To empty a pool robot the owner lifts out its filter basket by this lid, then takes the lid off without tools. Measured from the top of the basket's rim: the rim is 228 × 88 mm outside and about 225 × 85 inside, with 12 mm corners. At the middle of each short end a barb, 14 mm wide, has its underside 16 mm down and reaches 115.6 mm from the basket's centre. Below it the basket's flange stands out to 118 mm, with its top 22.4 mm down. The basket hangs in a well of 237 × 97 mm, with end pockets 32 mm wide that reach out to 123 mm and 24 mm down. Ribs in the robot's hatch come to 28.1 mm above the rim, on the long centreline, and hold the basket down. Full of wet sand it weighs about 40 N. Trapped air must escape as the robot sinks. 20,000 a year.

Polypropylene bends again and again without cracking, so the clasps can be moulded in one with the lid. Each is a loop 28 mm wide and 1.3 mm thick, growing to 1.5 mm at its root, that hangs outside the rim and hooks under the barb. Passing the barb bends it by 1.1 mm over 16 mm, a strain of up to about 1 % at the root. Beside the loop's eye 12 mm of width remains, and 20 N there makes only 1.3 MPa. A tab that stands out 5.2 mm from the loop, and 3 mm past the basket's flange, lets a finger free it, and still fits the pocket.

The lid's plate is 1.6 mm thick. A skirt 7 mm deep drops inside the rim with about 0.3 mm a side and centres it. The handle is a hollow ridge, 96 mm long, 14 mm wide just under its lips and 28 mm high, so the hatch's ribs meet it with 0.1 mm to spare. Its sides alone would be a poor grip: they are smooth and spread downward by 2°, so wet fingers, with a friction of about 0.3, would have to pinch them with some 75 N to lift 40 N, as much as many adults can give. So the ridge's top has a lip along each long side, 84 mm long, 4 mm out and 1.6 mm thick, for the fingers to pull under, with nearly 25 mm of height below it; a slide on each side of the mould forms it. A thumb 20 mm wide that lifts half the load, 20 N, at the lip's very edge makes about 9 MPa at its root, under a third of polypropylene's yield strength. Five 4 mm holes let the air out, three of them at the ridge's top, where it collects.

The part in CadQuery (millimetres):

```python
"""Basket cover, drawn in its place in the robot: the top of the basket's rim is at z = 172, and the basket's centre at x = 0, y = 95."""

import math
import cadquery as cq


def tan(degrees):
    return math.tan(math.radians(degrees))


DRAFT = 1  # walls, degrees
RIB_DRAFT = 0.65  # ribs, bosses, bores and seats
BASKET_SEAT = (148, 114, 51, 139)
BASKET_CORNER = 12
BASKET_T = 1.6
BASKET_RIM_Z = 172
GRIP_Z, GRIP_L, GRIP_W, GRIP_LIP, COVER_VENT_D = 200, 96, 14, 4, 4
CLIP_Z = 156
CLIP_W = 14
CLASP_W = 28
CLASP_T = 1.3
CLASP_TAB = 6.5
CLASP_X, CLASP_KNEE = BASKET_SEAT[1] + 0.5, CLIP_Z - 3
BASKET_Y = (BASKET_SEAT[2] + BASKET_SEAT[3]) / 2


def slab(length, width, z0, z1, r, draft, plane="XY", origin=(0, BASKET_Y, 0)):
    """A round-cornered block that has these sizes at z0 and narrows toward z1 by its draft."""
    d = abs(z1 - z0) * tan(draft)
    start = cq.Sketch().rect(length, width).vertices().fillet(r)
    end = cq.Sketch().rect(length - 2 * d, width - 2 * d).vertices().fillet(r - d)
    return (
        cq.Workplane(plane, origin=origin)
        .workplane(offset=z0)
        .placeSketch(start, end.moved(cq.Location(cq.Vector(0, 0, z1 - z0))))
        .loft(ruled=True)
    )


def basket_outline(grow, z0, z1, draft):
    """The basket's plan at its seat, larger by grow at z0."""
    _, half, front, rear = BASKET_SEAT
    return slab(2 * (half + grow), rear - front + 2 * grow, z0, z1, BASKET_CORNER + grow, draft)


def grip_form(inset):
    return slab(GRIP_L - 2 * inset, GRIP_W - 2 * inset, GRIP_Z - inset, BASKET_RIM_Z, 5 - inset, -2)


def grip_lips():
    """Stand out along the long sides of the grip's top, for the fingers to pull under; they end short of its round corners."""
    return slab(GRIP_L - 12, GRIP_W + 2 * GRIP_LIP, GRIP_Z, GRIP_Z - BASKET_T, 3, -DRAFT)


def clasp_eye():
    low, high = -0.2, 6
    return slab(
        CLIP_W + 2, high - low, CLASP_X - 0.5, CLASP_X + CLASP_T + 1, 1, -DRAFT,
        plane="YZ", origin=(0, BASKET_Y, CLIP_Z + (low + high) / 2),
    )


def clasp():
    """A springy loop that hangs outside the basket's end and hooks under its barb; a finger pulls the tab outward to free it."""
    x, top, knee = CLASP_X, BASKET_RIM_Z + BASKET_T / 2, CLASP_KNEE
    outline = [(x - 0.25, top), (x, knee), (x + CLASP_TAB - 0.7, knee - 3.4), (x + CLASP_TAB, knee - 2.2), (x + CLASP_T, knee + 0.8), (x + CLASP_T, top)]
    return (
        cq.Workplane("XZ", origin=(0, BASKET_Y, 0))
        .polyline(outline)
        .close()
        .extrude(CLASP_W / 2, both=True)
        .cut(clasp_eye())
    )


def make_basket_cover():
    z = BASKET_RIM_Z
    skirt = basket_outline(-BASKET_T, z, z - 7, 2).cut(basket_outline(-2 * BASKET_T, z, z - 7, -RIB_DRAFT))
    vents = (  # air vents
        cq.Workplane("XY", origin=(0, BASKET_Y, GRIP_Z))
        .pushPoints([(x, 0) for x in (-80, -GRIP_L / 6, 0, GRIP_L / 6, 80)])
        .circle(COVER_VENT_D / 2)
        .extrude(z - GRIP_Z)
    )
    return (
        basket_outline(0.5 + CLASP_T, z, z + BASKET_T, DRAFT)
        .union(skirt)
        .union(grip_form(0))
        .union(grip_lips())
        .cut(grip_form(BASKET_T))
        .union(clasp())
        .union(clasp().rotate((0, BASKET_Y, 0), (0, BASKET_Y, 1), 180))
        .cut(vents)
    )


result = make_basket_cover()
```
